- Seals the way of molten copper, about 1,200 °C, from a furnace's crucible into its graphite spout. 60 a year, plus repairs on site: it is inspected before every shift.
- Datum: the crucible's axis and the deck's top. Distances run forward.
- Crucible: 320 mm outside, 274 mm bore, rim at +27 mm, with a pouring notch in front. It grows 0.8 mm a side and 2 mm upward when hot.
- Spout: 154 mm wide. Its heel slopes from 195 mm at deck height to 175 mm at +32 mm, then rises upright.
- The channel's floor falls from the spout (182 mm, +20 mm, 114 mm wide) to the notch (160 mm, -4 mm, 119 mm wide), with 25 mm corner radii.
- Below, the lining and the coil's grout end at -38 mm, and reach out to a radius of 190 mm. Beyond that it is open down to the coil, 39 mm lower. The opening round the joint is 154 mm wide and reaches forward to a radius of 210 mm.
- Metal must not get over the rim beside the notch.

Crucible and spout are separate pieces, and one of them grows with each heat. A fired insert would need a gap for that, and copper would find it. So I ram the joint in place from a plastic, phosphate-bonded mix of alumina and silicon carbide. It sets round the hot, grown crucible in the first heat, and each later heat presses it shut again. It can also be patched by hand. New mix and patches must be dried by heating the empty crucible slowly before any metal goes over them: trapped water would turn to steam and throw the copper out.

The mix fills the opening from the lining up, laps the crucible's wall below and beside the notch, and runs under the spout's sloping heel. That slope holds it down and spares it a thin edge that would break off.

The outer 20 mm of the opening has no floor, though: by itself, the damp mix would be rammed 39 mm down onto the coil. So before the spout and the plate under it go on, I set a curved strip of ceramic fibre board on the coil's top turn, across the whole opening. It is 20 mm wide and 39 mm high in the middle. Its foot is cut to the turn's slope, about 5 mm from end to end, so that its top lies level with the lining.

On top it is trowelled to the channel, so the metal meets no step between notch and spout.

On both sides it rises as cheeks to 62 mm above the deck, 35 mm over the crucible's rim. They close the corners between rim and spout, where metal could otherwise escape sideways.

The part in build123d (millimetres):

```python
"""Spout joint. Rammed between crucible and spout, 15 thick at the least there, and 13 at the rear ends of its cheeks: it laps the crucible's wall under and beside the notch, runs on under the spout's bevelled heel, and rises over the rim as two cheeks.
It goes in plastic, and sets round the grown crucible in the first heat, so that every later heat presses it shut.
The crucible's axis stands at y = 355, the deck's top lies at z = 808, and forward is -y."""

from math import acos, sin, tan
from build123d import *

BODY_DEEP = 710
BODY_Z = (245, 798)
POT_Y = BODY_DEEP / 2
DECK_T = 10
DECK_HOLE = 420
DECK_Z = BODY_Z[1] + DECK_T
SPLASH_TOP = 1010
SPOUT_HALF = 77
SPOUT_HEEL = (180, 900)
CHANNEL_CREST, CHANNEL_ENTRY, JOINT_TOP = (145, 858, 54, 25), (245, 750, 65, 25), 870
HEEL_BEVEL = [(160, DECK_Z), (SPOUT_HEEL[0], 840)]  # it holds the rammed joint down, and leaves it no feather edge
CRUCIBLE_D, CRUCIBLE_BORE, CRUCIBLE_Z, CRUCIBLE_FLOOR, CRUCIBLE_R = 320, 274, (395, 835), 30, 60  # tilted by 26 degrees, it still holds the charge's 18.75 L behind the channel's crest
COLLAR_Z = 770  # top of the lining, the grout, and the strip of fibre board that fills the gap over the coil
PX = (1, 0, 0)
PY = (0, 1, 0)
UP = (0, 0, 1)
CUT, KEEP = Mode.SUBTRACT, Mode.INTERSECT


def raised(seats, height):
    return [s * Pos(0, 0, height) for s in seats]


def rounded(corners):
    """A face through corners (u, v), or (u, v, radius) where the corner is round."""
    points, stops, edges = [Vector(c[0], c[1]) for c in corners], [], []
    for k, (corner, p) in enumerate(zip(corners, points)):
        if len(corner) < 3 or not corner[2]:
            stops.append([p])
            continue
        back, on = (points[k - 1] - p).normalized(), (points[(k + 1) % len(points)] - p).normalized()
        half = acos(back.dot(on)) / 2
        leg = corner[2] / tan(half)
        stops.append([p + back * leg, p + (back + on).normalized() * corner[2] * (1 / sin(half) - 1), p + on * leg])
    for this, following in zip(stops, stops[1:] + stops[:1]):
        if len(this) == 3:
            edges.append(Edge.make_three_point_arc(*this))
        if (following[0] - this[-1]).length > 1e-6:
            edges.append(Edge.make_line(this[-1], following[0]))
    return Face(Wire(edges))


def prism(corners, axis, start, end, mode=Mode.ADD):
    """Extrudes an outline along an axis; u and v are y and z along X, x and z along Y, x and y along Z."""
    plane, way = {"X": (Plane.YZ.offset(start), PX), "Y": (Plane.XZ.offset(-start), PY), "Z": (Plane.XY.offset(start), UP)}[axis]
    extrude(plane * rounded(corners), end - start, dir=way, mode=mode)


def block(x0, x1, y0, y1, z0, z1, mode=Mode.ADD):
    with Locations(((x0 + x1) / 2, (y0 + y1) / 2, (z0 + z1) / 2)):
        Box(abs(x1 - x0), abs(y1 - y0), abs(z1 - z0), mode=mode)


def rounds(seats, diameter, start, end, mode=Mode.ADD):
    """Cylinders along z of each place."""
    with Locations(*raised(seats, (start + end) / 2)):
        Cylinder(diameter / 2, abs(end - start), mode=mode)


POT = Pos(0, POT_Y, 0)


def pouring_channel(*sections):
    """The room for the metal between these sections."""
    with BuildPart() as part:
        loft([Plane.XZ.offset(-y) * rounded([(-half, z, r), (half, z, r), (half, SPLASH_TOP), (-half, SPLASH_TOP)]) for y, z, half, r in sections], ruled=True)
    return part.part


def crucible_wall():
    (foot, rim), floor = CRUCIBLE_Z, CRUCIBLE_Z[0] + CRUCIBLE_FLOOR
    return [(0, foot), (CRUCIBLE_D / 2, foot, CRUCIBLE_R), (CRUCIBLE_D / 2, rim, 3), (CRUCIBLE_BORE / 2, rim, 3), (CRUCIBLE_BORE / 2, floor, CRUCIBLE_R - 20), (0, floor)]


with BuildPart() as part:
    rounds([POT], DECK_HOLE, COLLAR_Z, DECK_Z)
    block(-SPOUT_HALF, SPOUT_HALF, 0, POT_Y, COLLAR_Z, DECK_Z, KEEP)
    prism([*HEEL_BEVEL, (SPOUT_HEEL[0], JOINT_TOP), (POT_Y, JOINT_TOP), (POT_Y, DECK_Z)], "X", -SPOUT_HALF, SPOUT_HALF)
    add(POT * revolve(Plane.XZ * rounded([*crucible_wall()[:3], (0, CRUCIBLE_Z[1])]), Axis.Z, mode=Mode.PRIVATE), mode=CUT)
    rounds([POT], CRUCIBLE_BORE, COLLAR_Z, JOINT_TOP, CUT)
    add(pouring_channel(CHANNEL_CREST, CHANNEL_ENTRY), mode=CUT)

result = part.part
```
